Removable hood over the lower end of a solar cleaning robot. Sizes in mm: outward from the body's end, down from its top, across from the middle.
- Body: 370 wide outside, with M4 threads 13 inside its end; two in the top at ±158, and 20 and 67 down each side.
- Two 30 x 30 rails at ±126, tops 50 down, run out through the hood. Handles fixed on them start 200 out and stay on when the hood comes off.
- Drive parts reach 166 out; a hose bracket starts at 185.
- Water elbow, M14 thread, through the end at +40, 110 down.
- A 5 mm hex key must reach an upright screw at +56, 131 out.
- The end must be shielded to at least 140 down.
- Sun, rain, knocks; dark grey outside. 400 a year.

Lifting straight up is the only way off with the handles in place, so the rail slots in the end wall are open below. They are 34 wide, 2 mm clear on each side. Under each rail the slot alone would leave the end open from 80 to 148 down, and miss the shield to 140 down by 60 mm. So each opening is shut by a plate, a separate piece of the same sheet and colour, 62 wide and 66 high. It lies on the outside of the end wall from 82 to 148 down, 2 mm clear of the rail, and is taken off before the hood is lifted.

Two M4 x 6 button-head screws hold each plate, through 4.5 mm holes 48 apart and 13 above its lower edge. Their clinch nuts sit inside the end wall in 5.4 mm holes, 24 to each side of the rail's middle and 135 down, where a straight key passes under the hose bracket. The nuts are pressed in before the sheet is bent, and their threads are plugged for the powder coating. The screws reach from 168.2 to 176.4 out, clear of the drive parts at 166 and the bracket at 185.

The hood is 1.2 mm 5052, laser-cut, with three walls bent down. It is 203 long: 30 overlap the body and 173 stand out, between the drive parts and the hose bracket. Inside it is 370.8 wide, 0.4 more than the body on each side, so that it slips on after powder coating.

The end wall and the last 55 mm of the sides drop to 148 below the body's top. Nearer the body the side edges are higher and slope. The end wall stops 0.5 mm short of each side, and the corners are closed by welding.

A 10 mm hole in the top, shut against rain by a rubber plug, admits the key, and a 14.4 mm hole takes the elbow. Six 4.5 mm holes meet the body's threads.

The part in CadQuery (millimetres):

```python
"""Lower end housing.

X runs across, and Y outward from the hood's inner edge, which lies 30 inside the body's end.
Z runs up, with the body's top at 235.
"""

import cadquery as cq

CLEAR = {2.5: 2.7, 3: 3.4, 4: 4.5, 5: 5.5, 6: 6.6, 8: 9}
RAIL, RAIL_X, RAIL_H = 30, 126, 155
RAIL_TOP = RAIL_H + RAIL
RAIL_R = 2
LOWER_Y = -657
SLIDE_T = 12
LIFT_X = 56
KEY_HOLE = 10
SHEET = 1.2
BODY_W = 370
BODY_TOP = 235
BODY_LOW = 156
SHELL_Y, SHELL_L, SKIRT_L, SKIRT_H, SKIRT_NOTCH_H = 490, 203, 55, 87, 134
SHELL_SCREW_Y, SHELL_SCREW_X, SHELL_SCREW_H = 17, 158, (168, 215)
SHELL_PLAY = 0.4  # a side, so that the coated housings slip over the body
SHELL_W = BODY_W + 2 * SHELL_PLAY
RAIL_GAP, CORNER_GAP = 2, 0.5
NUT_X, NUT_H, NUT_HOLE = 24, 100, 5.4  # M4 clinch nuts beside each rail slot, for the plate that shuts it under the rail
FITTING_D = 14
ELBOW_AT = (-40, 125)
ON = (True, True, False)
SIDES = (1, -1)


def block(width, start, end, height, bends, radius):
    """Block on the bends' lower edge, from start to end along Y, with its bent edges rounded."""
    return (
        cq.Workplane("XY", origin=(0, start, flat - 1))
        .box(width, end - start, height, centered=(True, False, False))
        .edges(bends)
        .fillet(radius)
    )


lift_y = -LOWER_Y - SLIDE_T / 2

side, wall = (SHELL_W + SHEET) / 2, SHELL_L - SHEET / 2
flat, notch = BODY_TOP - SHEET, SHELL_L - SKIRT_L
inner_h = BODY_TOP - (flat - 1)
outer_h = inner_h + SHEET

# top sheet, bent down at both sides and at the end; inside radius of one thickness
hood_end = SHELL_L - 2 * SHEET
hood = block(SHELL_W + 2 * SHEET, 0, hood_end, outer_h, "|Y and >Z", 2 * SHEET).cut(
    block(SHELL_W, 0, hood_end, inner_h, "|Y and >Z", SHEET)
)
lip_w = SHELL_W - 2 * SHEET
lip = block(lip_w, notch, SHELL_L, outer_h, "|X and >Z and >Y", 2 * SHEET).cut(
    block(lip_w, notch, SHELL_L - SHEET, inner_h, "|X and >Z and >Y", SHEET)
)

skirt = (
    cq.Workplane("YZ", origin=(SHELL_W / 2, 0, 0))
    .polyline([(0, BODY_LOW), (notch, SKIRT_NOTCH_H), (notch, SKIRT_H), (SHELL_L, SKIRT_H), (SHELL_L, flat - 1), (0, flat - 1)])
    .close()
    .extrude(SHEET)
)

end_plane = cq.Workplane("XZ", origin=(0, SHELL_L, 0))
end = (
    end_plane.center(0, (SKIRT_H + flat - 1) / 2)
    .rect(SHELL_W - 2 * CORNER_GAP, flat - 1 - SKIRT_H)
    .extrude(SHEET)
)
# open below, so that the housing lifts off the rails with the handle in place
rail_slots = (
    cq.Workplane("XZ", origin=(0, SHELL_L, 0))
    .pushPoints([(way * RAIL_X, RAIL_TOP / 2 + RAIL_GAP) for way in SIDES])
    .rect(RAIL + 2 * RAIL_GAP, RAIL_TOP)
    .extrude(SHEET)
    .edges("|Y")
    .fillet(RAIL_R)
)
nut_holes = (
    cq.Workplane("XZ", origin=(0, SHELL_L, 0))
    .pushPoints([(way * RAIL_X + reach, NUT_H) for way in SIDES for reach in (-NUT_X, NUT_X)])
    .circle(NUT_HOLE / 2)
    .extrude(SHEET)
)
elbow_hole = (
    cq.Workplane("XZ", origin=(0, SHELL_L, 0))
    .center(-ELBOW_AT[0], ELBOW_AT[1])
    .circle(FITTING_D / 2 + 0.2)
    .extrude(SHEET)
)
end = end.cut(rail_slots).cut(nut_holes).cut(elbow_hole)

reliefs = (
    cq.Workplane("XY", origin=(0, 0, flat - 1))
    .pushPoints([(way * side, wall) for way in SIDES])
    .box(5 * SHEET, 5 * SHEET, 4 * SHEET, centered=ON)  # bend reliefs
)
top_screws = (
    cq.Workplane("XY")
    .pushPoints([(way * SHELL_SCREW_X, SHELL_SCREW_Y) for way in SIDES])
    .circle(CLEAR[4] / 2)
    .extrude(BODY_TOP + 2 * SHEET)
)
side_screws = (
    cq.Workplane("YZ")
    .pushPoints([(SHELL_SCREW_Y, h) for h in SHELL_SCREW_H])
    .circle(CLEAR[4] / 2)
    .extrude(SHELL_W, both=True)
)
key_hole = (
    cq.Workplane("XY")
    .center(LIFT_X, lift_y - SHELL_Y)
    .circle(KEY_HOLE / 2)
    .extrude(BODY_TOP + 2 * SHEET)
)

result = (
    hood.union(lip)
    .union(skirt)
    .union(skirt.mirror("YZ"))
    .union(end)
    .cut(reliefs)
    .cut(top_screws)
    .cut(side_screws)
    .cut(key_hole)
)
```
